Design the shelf that carries a drone's electronics above its petrol tank. It must also act as a barrier between the two.

Datum: y runs aft, x from the centreline, z up.
- It rests on two upright side walls, 4 mm thick, outer faces at x = ±128, tops at z = 44, and on a bulkhead from y = 160 to 164 with its top at the same height.
- The tank's top is at z = -6, and it runs from y = -111 to 157. The side walls have open windows beside it.
- Leads to the nose drop down ahead of y = -70.
- A 128 x 70 mm circuit board stands on six M3 standoffs at x = -59, 0 and 59, y = 94 and 154.
- An autopilot (44 x 94 mm, 75 g) and a radio (40 x 70 mm, 55 g) sit ahead of the board; both can be stuck down.
- Flight loads to 3 g, petrol vapour, damp. 50 a year.

The loads are a few hundred grams, so the barrier matters more than strength. I use one sheet of 4 mm birch plywood, laser-cut and varnished, with no openings except the six screw holes.

It is 256 mm wide, reaching the outer faces of both side walls, and runs back to y = 164 over the full thickness of the bulkhead. It can therefore be glued along three edges, and it ties the tops of the side walls together.

The front edge stops at y = -60. That leaves 10 mm to the leads that drop toward the nose, so they need no hole through the barrier. The gap itself stays open over the front 51 mm of the tank, and the side walls have windows: the deck stops splashes from the tank below it, not vapour. Alone it is only half the barrier asked for, and a tighter deck would not mend that, as vapour would still pass through the windows. Moving air has to do the other half, and the open front and the windows let it through. I ask this of the designers of three other parts, and the drone is not fuelled until all of it is in:
- Hull: a 25 mm air inlet under a scoop that faces forward, on the left side (+x) at y = -250, z = 30; and two 20 mm outlets in the belly at x = ±65, y = 140, just ahead of the bulkhead, each with a lip ahead of it so that the airstream draws air out. Even at 2 m/s the inlet passes 1 litre a second, which changes the roughly 50 litres of air ahead of the bulkhead about once a minute.
- Tank: a vent hose that leads overboard on the right, away from the inlet.
- Circuit board: no open relay, only solid-state switches, one of them for the main supply. The battery's plug then goes in before fuelling and stays in until the tank is drained, so no plug is joined or pulled live over petrol.

Petrol vapour is heavier than air and lies in the belly, so taking the hatch off before power is switched on helps, but does not clear it alone. A hand blower at the inlet, with the hatches shut, therefore airs the hull for five minutes first: about six changes of air at 1 litre a second. The model draws only the deck.

The standoff holes are 3.4 mm for M3 studs; their nuts have 50 mm of free height above the tank. Autopilot and radio are stuck on, which saves further holes.

The model, in FreeCAD:

```python
"""Deck."""

import FreeCAD as App
import Part
from FreeCAD import Vector

PLY = 4
CLEAR = {2: 2.4, 2.2: 2.5, 2.9: 3.2, 3: 3.4, 4: 4.5, 5: 5.5, 6: 6.6}  # holes for screws
FORMERS = (  # y of the front face, top, windows (x, z, width, height)
    (-460, 12, ((-88, -50, 44, 70), (88, -50, 44, 70), (0, -16, 70, 24), (0, -60, 62, 22))),
    (-126, 200, ((0, -44, 224, 150), (0, 66, 150, 46))),
    (160, 44, ()),  # a closed bulkhead between the petrol and the lift packs
    (360, 200, ((0, -84, 220, 68), (-126, 12, 24, 40), (126, 12, 24, 40))),
    (840, 200, ((0, -37, 44, 24), (-36, 2, 26, 36), (36, 2, 26, 36))))
SIDE_X = 124
DECK_FROM = -60
BOARD_AT = (0, 124)
BOARD_SCREWS = [(x, y) for x in (-59, 0, 59) for y in (-30, 30)]


def strip(xs, ys, corner):
    box = Part.makeBox(xs[1] - xs[0], ys[1] - ys[0], PLY, Vector(xs[0], ys[0], 0))
    return box.makeFillet(corner, [e for e in box.Edges if e.BoundBox.ZLength > PLY / 2])


def holes(points, d):
    return [Part.makeCylinder(d / 2, PLY + 2, Vector(x, y, -1)) for x, y in points]


def make_deck():
    """Closed: it parts the electrics from the tank below. Its underside is drawn at z = 0, which is z = 44 in the brief."""
    deck = strip((-SIDE_X - PLY, SIDE_X + PLY), (DECK_FROM, FORMERS[2][0] + PLY), corner=6)
    return deck.cut(holes([(BOARD_AT[0] + x, BOARD_AT[1] + y) for x, y in BOARD_SCREWS], CLEAR[3]))


result = make_deck()
Part.show(result)
```
